- Takes the screws that hold a ball rail on an aluminium beam.
- It lies in a groove under the rail: mouth 5 mm, lips 3 mm thick, chamber 10.6 wide and 5.5 high. The groove is 1,026 long, and housings close both ends.
- The rail has 26 holes at 40 mm pitch, centred on the beam. Its M4 screws end 8 mm below the rail's seat, which is the top of the lips.
- Worst pull: 1,525 N on one screw.
- The fitter slides it in from one end and must find every hole from above.
- Dry indoor use; 1,500 a year.

Twenty-six loose nuts would each have to be fished into place, so I make one bar that brings all the threads at their pitch. Bright C45 flat, 10 x 4, needs only sawing, drilling and tapping in a jig, then 5 µm of zinc against rust.

At 10 wide it slides in the 10.6 chamber and cannot turn over, as the chamber is only 5.5 high. It bears 2.5 mm under each lip. The 4 mm thickness is all thread: 1,525 N over π × 3.3 × 4 mm² is about 37 MPa, easy for this steel. The screw tips come 1 mm through, so every turn of thread is used.

A length of 1,024 leaves 1 mm at each end, clear of the housings.

The model, in OpenSCAD:

```openscad
// Nut bar. The origin is its middle, 5 mm below the rail's seat.

$fn = 96;

STROKE = 800;
RESERVE = 1;  // beyond the stroke, at each end
CARRIAGE_L = 124;
HOLDER_L = 47;
HOLDER_GAP = 3;  // between a shock absorber's holder and the housing at the beam's end
HOLDER_X = STROKE / 2 + RESERVE + CARRIAGE_L / 2 + HOLDER_L / 2;
BEAM_END = HOLDER_X + HOLDER_L / 2 + HOLDER_GAP;
BEAM_L = 2 * BEAM_END;
RAIL_PITCH = 40;
RAIL_HOLES = 26;
NUT_BAR_L = BEAM_L - 2;
NUT_BAR_W = 10;
NUT_BAR_T = 4;

linear_extrude(NUT_BAR_T, center = true)
    difference() {
        square([NUT_BAR_L, NUT_BAR_W], center = true);
        for (i = [0 : RAIL_HOLES - 1])
            translate([(i - (RAIL_HOLES - 1) / 2) * RAIL_PITCH, 0])
                circle(d = 4);
    }
```
